Each magnetron supply in an oven has a high-voltage capacitor, a flat metal can that has no mounting holes of its own. It lies on a sheet-metal deck and must stay put through transport and years of fan vibration.

- Can: 50 wide, 33 high, 90 long, 180 g. Terminals are at one end and must stay clear.
- The deck has two pilots for 4.2 mm sheet-metal screws, 38 either side of the can's middle.
- The can must not rattle, though its size varies slightly.
- A fitter must be able to change the capacitor with a screwdriver.
- Dry, warm, filtered air.
- Two per oven, 4,000 a year.

A can without holes has to be held by pressure, and the pressure must survive small differences in size. So the clamp is a springy strap over the middle of the can, well away from the terminals: stainless 430, only 0.8 mm thick and 24 wide, laser cut and folded to a hat.

Inside, just under the top, it measures 49.6 x 32.8, which is 0.4 narrower and 0.2 lower than the can. Pushed on, the legs grip the sides. As the screws draw the feet down, the top presses the can onto the deck.

With square bends, that is too little: a can only 0.3 lower, or a strap folded that much too high, takes the top's pressure away, and the can may rattle. So all four bends go 2 degrees past square. The feet stay level, but the free legs lean in by another 1.1 each, and as the can spreads them, the top bows down onto it by some 0.4 more. With the 0.2 above, that makes about 0.6, twice such a difference.

The feet are 21 long, with 5.5 mm holes 36.9 from the middle, which come over the deck's pilots as the can spreads the legs. That leaves about 8 mm between a screw's 8 mm head and the strap's leg, enough for a straight screwdriver. Two screws release the capacitor.

CAD program (CadQuery, mm):

```python
"""Capacitor clamp."""

import cadquery as cq

STRAP = 0.8
CLEAR = 5.5
OVERBEND = 0.035  # slope of the free legs: all four bends go 2 degrees past square
CAN_W, CAN_H = 50, 33  # high-voltage capacitor

CLAMP_HOLES = ((-38, 0), (38, 0))  # the deck's pilots


def hat(half, height, foot, lean):
    return [(-half - foot + lean, 0), (-half + lean, 0), (-half, height),
            (half, height), (half - lean, 0), (half + foot - lean, 0)]


half, height, foot = CAN_W / 2 - 0.2, CAN_H - 0.2, 21
lean = OVERBEND * height
near = hat(half, height, foot, lean)
side = STRAP * (1 + OVERBEND)  # keeps the leaning legs one gauge thick
far = [(x, z + STRAP) for x, z in hat(half + side, height, foot - side, lean)]

clamp = cq.Workplane("XZ").polyline(near + far[::-1]).close().extrude(12, both=True)

# inside of the bends
clamp = (
    clamp.edges("|Y")
    .filter(lambda e: abs(e.Center().x) < half + foot / 2 and STRAP / 2 < e.Center().z < height + STRAP / 2)
    .fillet(STRAP)
)

# outside of the bends
clamp = (
    clamp.edges("|Y")
    .filter(lambda e: abs(e.Center().x) < half + foot / 2 and not STRAP / 2 < e.Center().z < height + STRAP / 2)
    .fillet(2 * STRAP)
)

# the can spreads the legs, which brings these over the pilots
free_holes = [(x - lean if x > 0 else x + lean, y) for x, y in CLAMP_HOLES]
holes = cq.Workplane("XY").pushPoints(free_holes).circle(CLEAR / 2).extrude(2 * STRAP, both=True)

result = clamp.cut(holes)
```
